- Shows how far the operator has moved a lathe's top slide. One turn of the screw is 4 mm; he wants to read 0.025 mm.
- He sets it to zero by hand at any position. After that it must turn with the screw.
- Datum: face of the fixed end plate, square to the screw.
- Between 0 and 10 mm from it turns a thrust bearing Ø35.
- From 10 to 25 a sleeve turns with the screw: Ø45.95 up to 18, then Ø39.95, with an O-ring at 21.5 that gives drag: cord 2 mm, groove floor Ø36.7.
- At 25 comes the crank's face, which turns too: a hub Ø36 with two opposite arms, 16 mm wide, that reach 41 mm from the axis.
- The index line is on the plate's top edge, 32 mm from the axis.
- Oil, coolant and fingers. 120 a year.

Reading 0.025 mm on a 4 mm lead takes 160 divisions. At Ø58 they lie 1.14 mm apart, so lines 0.6 mm wide stay separate. The rim then sits 3 mm below the plate's edge with the index line. Lines are 3.8, 5.3 and 6.8 mm long, so that fives and tens stand out.

I turn it from C45, which keeps a crisp engraving, and engrave it 0.06 mm deep.

Inside, a Ø46 bore covers the bearing and the sleeve's larger part. A Ø40 bore runs on the O-ring, whose drag carries the dial round yet gives way to a hand. The O-ring stands out to Ø40.7, so a sharp edge at the step would shave it as the dial is pushed on. This bore therefore begins with a lead-in, 1.5 mm long at 20° to the axis, which opens it to Ø41.1.

The step between the bores lies at 18.1 mm and the front ends at 24.9. The dial is thus trapped between sleeve and crank with 0.1 mm of play each way. Its back starts at 0.2 mm, so it never rubs on the fixed plate. The front tapers toward the crank.

The model, in build123d:

```python
"""Top dial."""

from math import dist
from build123d import *

ADD = Mode.ADD
CUT = Mode.SUBTRACT
CENTRE = [(0, 0)]
WAYS = {"X": (1, 0, 0), "Y": (0, 1, 0), "Z": (0, 0, 1)}


def plane_at(axis, at):
    return {"X": Plane.YZ.offset(at), "Y": Plane.XZ.offset(-at), "Z": Plane.XY.offset(at)}[axis]


def outline(points):
    if sum(a[0] * b[1] - a[1] * b[0] for a, b in zip(points, [*points[1:], points[0]])) < 0:
        points = points[::-1]
    with BuildSketch(mode=Mode.PRIVATE) as sketch:
        Polygon(*[p[:2] for p in points], align=None)
        for radius in sorted({p[2] for p in points if len(p) > 2 and p[2]}):
            fillet([v for v in sketch.vertices() if any(p[2:] == (radius,) and dist(p[:2], (v.X, v.Y)) < 1e-4 for p in points)], radius)
    return sketch.sketch


def pad(sketch, axis, a, b, mode=ADD):
    extrude(plane_at(axis, min(a, b)) * sketch, abs(b - a), dir=WAYS[axis], mode=mode)


def bosses(axis, a, b, d, places=CENTRE, mode=ADD):
    pad(discs(d, places), axis, a, b, mode)


def holes(axis, a, b, d, places=CENTRE):
    bosses(axis, a, b, d, places, CUT)


def discs(d, places=CENTRE):
    with BuildSketch(mode=Mode.PRIVATE) as sketch:
        with Locations(*places):
            Circle(d / 2)
    return sketch.sketch


def turned(profile, mode=ADD, at=Location()):
    """A profile of (radius, z), revolved about Z."""
    revolve(at * (Plane.XZ * outline(profile)), Axis.Z.located(at), mode=mode)


def scale_lines(count):
    """Angle and length of each line of a scale; each fifth and each tenth is longer."""
    return [(360 * k / count, LINES[(k % 5 == 0) + (k % 10 == 0)]) for k in range(count)]


def scale_marks(d, z, count):
    r = (d + GRAVER) / 2 - ENGRAVED
    add([Rot(0, 0, angle) * Pos(r, 0, z) * Solid.make_cylinder(GRAVER / 2, length) for angle, length in scale_lines(count)], mode=CUT)


DIAL_SEAT = 40
DIAL_COLLAR = (46, 8)
DIAL_SLEEVE = 15
DIAL_FLOAT = 0.1
DIAL_LEAD_IN = (41.1, 1.5)  # the cone that eases the bore over the O-ring: diameter at the step, length
DIVISIONS = {"apron": 191, "cross": 300, "top": 160, "quill": 100}  # of 0.25, 0.02, 0.025 and 0.05
GRAVER, ENGRAVED, LINES = 1.5, 0.06, (4, 5.5, 7)  # cutter and depth of the lines, which come 0.6 wide, and how far they reach from the plate's face
DIAL_LENGTH = {"apron": 30, "cross": 37.8, "top": 25, "quill": 25}


def dial(d, name):
    length, (collar, wide) = DIAL_LENGTH[name], DIAL_COLLAR
    turned([(DIAL_SEAT / 2, 2 * DIAL_FLOAT), (d / 2, 2 * DIAL_FLOAT), (d / 2, 0.6 * length), (0.42 * d, length - DIAL_FLOAT), (DIAL_SEAT / 2, length - DIAL_FLOAT)])
    step, (mouth, deep) = length - DIAL_SLEEVE + wide + DIAL_FLOAT, DIAL_LEAD_IN
    holes("Z", 0, step, collar)
    turned([(0, step), (mouth / 2, step), (DIAL_SEAT / 2, step + deep), (0, step + deep)], CUT)
    scale_marks(d, 0, DIVISIONS[name])


with BuildPart() as p:
    dial(58, "top")

result = p.part
```
